- Gives a profile rail a straight, firm seat on the back of a welding manipulator's boom.
- Boom: steel tube, 220 mm high, 5 mm wall. Welding leaves it slightly bent; it is straightened before finishing.
- Rail: 28 mm wide, 2,550 mm long, with M8 x 25 screws every 80 mm, the first 35 mm from its end. 14 mm of each screw lies in the rail.
- Two rails lie 140 mm apart and must be parallel.
- The guide blocks, 90 mm wide, pass 6 mm above the rail's base.
- Load: about 5 kN from each block, across the rail.
- The milling table takes 2,440 mm; the boom can be moved on between cuts.
- 160 a year, two in line under each rail.

A rail copies whatever it is screwed to, and neither the tube's face nor its 5 mm wall is good enough. So S235 flat bar is welded on with stock to spare, and is milled once the boom is straight.

The rail is longer than the table. Each seat is therefore 1,280 mm, sixteen screw pitches, and two lengths butt under one rail. The holes start 40 mm from each end, so the 80 mm pitch carries on across the joint. The two lengths that lie side by side are milled in one setting, faces and shoulders. Then the boom is moved on and clocked in on those finished faces and shoulders before the other two are cut; otherwise the rails would copy a step or a bend at the joint.

The finished seat is 15 mm high. Each screw reaches 11 mm into it, well over one diameter of thread. Along one edge a shoulder 6 mm wide stands 3.5 mm higher. The rail is pushed against it, which makes the two rails parallel without clocking the rails themselves, and helps to take the load across them. The blocks clear it by 2.5 mm. On the open side the seat is 1 mm wider than the rail.

The M8 holes are tapped after milling.

The model, in build123d:

```python
"""Boom rail seat."""

from functools import cache
from build123d import *

CUT = Mode.SUBTRACT


def row(first, pitch, count):
    return [first + pitch * k for k in range(count)]


RAIL_W = 28
RAIL_PITCH = 80
SEAT_Y = (-15, 20)
SHOULDER_H = 3.5
SEAT_LENGTHS = 2
BOOM_SEAT_T = 15
BOOM_RAIL_HOLES = row(35, RAIL_PITCH, 32)
BOOM_SEAT_L = len(BOOM_RAIL_HOLES) // SEAT_LENGTHS * RAIL_PITCH
BOOM_SEAT_HOLES = [(x, 0) for x in row(RAIL_PITCH / 2, RAIL_PITCH, BOOM_SEAT_L // RAIL_PITCH)]


def block(x, y, z, mode=Mode.ADD):
    """A box between two values on each axis."""
    with Locations((min(x), min(y), min(z))):
        Box(abs(x[1] - x[0]), abs(y[1] - y[0]), abs(z[1] - z[0]), align=Align.MIN, mode=mode)


def holes(d, points=((0, 0),), plane=Plane.XY, depth=None):
    with Locations(*[plane.location * Pos(u, v) for u, v in points]):
        Hole(d / 2, depth)


def shouldered_seat(length, across, shoulder, height):
    """A bar along x; what it carries lies against the shoulder on its +y side."""
    with BuildPart() as seat:
        block((0, length), across, (0, height + SHOULDER_H))
        block((0, length), (across[0], shoulder), (height, height + SHOULDER_H), CUT)
    return seat.part


@cache
def make_boom_rail_seat():
    with BuildPart() as seat:
        add(shouldered_seat(BOOM_SEAT_L, SEAT_Y, RAIL_W / 2, BOOM_SEAT_T))
        holes(8, BOOM_SEAT_HOLES)
    return seat.part


result = make_boom_rail_seat()
```
